Distances run toward the tool from the elbow housing's mounting face.

- Job: carries a robot's wrist ahead of the elbow, with a turning 50 mm shaft inside. Its own weight loads the elbow.
- Elbow: bore 150.02, 28 deep, then 142 across. Twelve M10 threads on a 215 circle, first at 15°. Grease-tight.
- Shaft bearing 50 × 80 × 16, from −83 to −67.
- Wrist reducer: flange face at 645, 240 across; spigot 203.98 with its own O-ring; body reaches back to 605. Sixteen M8 screws on a 222 circle, first at 11.25°. It runs in grease that is filled and drained here.
- Shaft seal 50 × 72 × 8, from 586 to 594.
- Setting gauge, for the wrist's zero: its pin enters a reamed hole on top, 6 across and 8 deep, at 630.
- A rubber-lined clamp grips a 140 round from 255 to 442.
- Load: 165 kg at 1,420 and 105 kg at 930; peaks 2.5 times.
- 200 a year.

A hollow shape with two wide ends, 200 times a year, suits a sand casting on a core that leaves through both ends. A356 keeps the weight off the elbow.

The clamp fixes the waist at 140 mm. With a 12 mm wall it has 142,000 mm³. At 200 mm the load is 2,730 N m: 19 MPa standing, 48 at peaks, which is low for this alloy.

The root flange is 244 across and 20 thick. Its front is turned flat for the screws' washers. The spigot has an O-ring groove, and a nose runs back inside the elbow to hold the shaft bearing and its circlip.

At the front the tube opens into a bell, 240 across. A cast wall 14 mm thick closes it behind the reducer and holds the shaft seal, so grease fills the bell and not the whole arm. Threaded ports above and below fill and drain it. Only nose, root and bell are turned; the rest stays as cast.

The model, in FreeCAD:

```python
"""Forearm, along x toward the tool, with z up. The elbow housing's mounting face is at x = 270."""

import math
import FreeCAD as App
import Part
from FreeCAD import Vector

PITCH = {8: 1.25}  # ISO 261 coarse
CLEAR = {10: 11}  # ISO 273 medium
SLIP = 0.02  # off a spigot that slides into its pilot bore (h7)
PILOT_PLAY = 0.02  # on a pilot bore (H7)
LEAD_IN = 0.5  # chamfer on turned edges
RAMP, RAMP_SLOPE = 3, 1 / 3  # length and slope of the lead-in where an O-ring enters a bore

X, Z = Vector(1, 0, 0), Vector(0, 0, 1)


def ring(count, circle, start, level):
    """Points on a circle about the x axis."""
    angles = [math.radians(start + 360 * k / count) for k in range(count)]
    return [Vector(level, circle / 2 * math.cos(a), circle / 2 * math.sin(a)) for a in angles]


O_RING_SEAT = (8, 2.3)
J4_BODY = 204 + PILOT_PLAY
CLIP_80 = (80, 83.5, 2.65)  # bore circlip: diameter, groove diameter, groove width
CASE_X = (70, 270)
ROOT_D, ROOT_PILOT = 244, 150
BELL_END, NOSE_X, SPIGOT_X, ROOT_THICK = 915, 179, 250, 20
ROOT_FACE, ROOT_FACE_D, ROOT_STEP = CASE_X[1] + ROOT_THICK, 186, 3  # turned flat for the washers, which press on it with 114 MPa
NOSE_BEARING_X, ROOT_RING_X = (187, 187 + 16), (258, 258 + O_RING_SEAT[0] / 2)
FOREARM_OUTSIDE = (
    (52, NOSE_X), (58, SPIGOT_X), (ROOT_PILOT / 2 - SLIP / 2, SPIGOT_X), (ROOT_PILOT / 2 - SLIP / 2, CASE_X[1]),
    (ROOT_D / 2, CASE_X[1]), (ROOT_D / 2, ROOT_FACE), (ROOT_FACE_D / 2, ROOT_FACE),
    (ROOT_FACE_D / 2, ROOT_FACE + ROOT_STEP), (86, ROOT_FACE + ROOT_STEP, 6), (84, 400, 60), (70, 470, 60),
    (70, 725, 80), (84, 805, 25), (112, 845, 12), (120, 862, 20), (120, BELL_END))
BULKHEAD_X, BULKHEAD_HOLE, ROLL_SEAL = (850, 864), 66, (50, 72, 8)  # keep the J4 reducer's grease in the bell
FOREARM_INSIDE = (
    (98, BELL_END), (98, BULKHEAD_X[1], 4), (BULKHEAD_HOLE / 2, BULKHEAD_X[1]), (BULKHEAD_HOLE / 2, BULKHEAD_X[0]),
    (101, BULKHEAD_X[0], 3), (72, 815, 25), (58, 725, 80), (58, 470, 60), (70, 400, 60), (70, 310, 20),
    (60, 290, 20), (59, 266, 10), (42, 252, 10), (35, 215, 10), (35, NOSE_X))
BELL_BORE_X = 876
ROOT_BOLTS = ring(12, 215, 15, ROOT_FACE)
BELL_THREADS = ring(16, 222, 11.25, BELL_END)
FOREARM_BEAD = (427, 78, 2)  # x, radius, half width


def outline(corners):
    """A face through (r, x) or (r, x, radius) corners."""
    points = [Vector(c[1], c[0], 0) for c in corners]
    edges, ends = [], []
    for k, corner in enumerate(corners):
        p = points[k]
        if len(corner) == 2:
            ends.append((p, p, None))
            continue
        radius = corner[2]
        a = (points[k - 1] - p).normalize()
        b = (points[(k + 1) % len(points)] - p).normalize()
        half = a.getAngle(b) / 2
        reach = radius / math.tan(half)
        middle = p + (a + b).normalize() * (radius / math.sin(half) - radius)
        start, end = p + a * reach, p + b * reach
        ends.append((start, end, Part.Arc(start, middle, end).toShape()))
    for k, (start, end, arc) in enumerate(ends):
        if arc:
            edges.append(arc)
        edges.append(Part.LineSegment(end, ends[(k + 1) % len(ends)][0]).toShape())
    return Part.Face(Part.Wire(edges))


def spin(corners):
    """Revolves (r, x) corners about the x axis."""
    solid = outline(corners).revolve(Vector(0, 0, 0), X, 360)
    if solid.Volume < 0:
        solid.reverse()
    return solid


def drill(out, spots, d, depth):
    """Tools for like holes in the face that looks along out; they start 1 mm above it."""
    return [Part.makeCylinder(d / 2, depth + 1, p + out, out * -1) for p in spots]


def pilot(d, depth, side, level, sealed=False):
    """A seat for a spigot or bearing, with its lead-in; a sealed one takes an O-ring over a ramp."""
    wide, long = (RAMP * RAMP_SLOPE, RAMP) if sealed else (LEAD_IN, LEAD_IN)
    return spin([(0, level), (d / 2 + wide, level), (d / 2, level - side * long),
                 (d / 2, level - side * depth), (0, level - side * depth)])


def groove(d, floor, span):
    """A groove in a round face of diameter d, outside or inside."""
    rim = d / 2 + math.copysign(1, d - floor)
    return spin([(floor / 2, span[0]), (rim, span[0]), (rim, span[1]), (floor / 2, span[1])])


# casting
forearm = spin([*FOREARM_OUTSIDE, *FOREARM_INSIDE])
bead = Part.makeTorus(FOREARM_BEAD[1], FOREARM_BEAD[2], Vector(FOREARM_BEAD[0], 0, 0), X)
forearm = forearm.fuse(bead).removeSplitter()

# turned seats and grooves
for tool in (
    pilot(J4_BODY, BELL_END - BELL_BORE_X, 1, BELL_END, sealed=True),
    pilot(ROLL_SEAL[1], ROLL_SEAL[2], 1, BULKHEAD_X[1]),
    pilot(CLIP_80[0], NOSE_BEARING_X[1] - NOSE_X, -1, NOSE_X),
    groove(CLIP_80[0], CLIP_80[1], (NOSE_BEARING_X[0] - CLIP_80[2], NOSE_BEARING_X[0])),
    groove(ROOT_PILOT, ROOT_PILOT - 2 * O_RING_SEAT[1], ROOT_RING_X),
):
    forearm = forearm.cut(tool)

# Under a blind thread the tap drill runs on for three pitches.
bell_r = FOREARM_OUTSIDE[-1][0]
for tools in (
    drill(X, ROOT_BOLTS, CLEAR[10], ROOT_THICK + 1),
    drill(X, BELL_THREADS, 8, 18),
    drill(X, BELL_THREADS, 6.8, 18 + 3 * PITCH[8]),
    # filling and draining holes of the grease cavity, for DIN 906 M10x1 taper plugs
    drill(Z, [Vector(872, 0, bell_r)], 10, 23),
    drill(Z * -1, [Vector(872, 0, -bell_r)], 10, 23),
    # hole for the setting gauge's pin, which enters when the axis is mastered
    drill(Z, [Vector(900, 0, bell_r)], 6, 8 + 0.8),
):
    forearm = forearm.cut(tools)

result = forearm.removeSplitter()
Part.show(result)
```
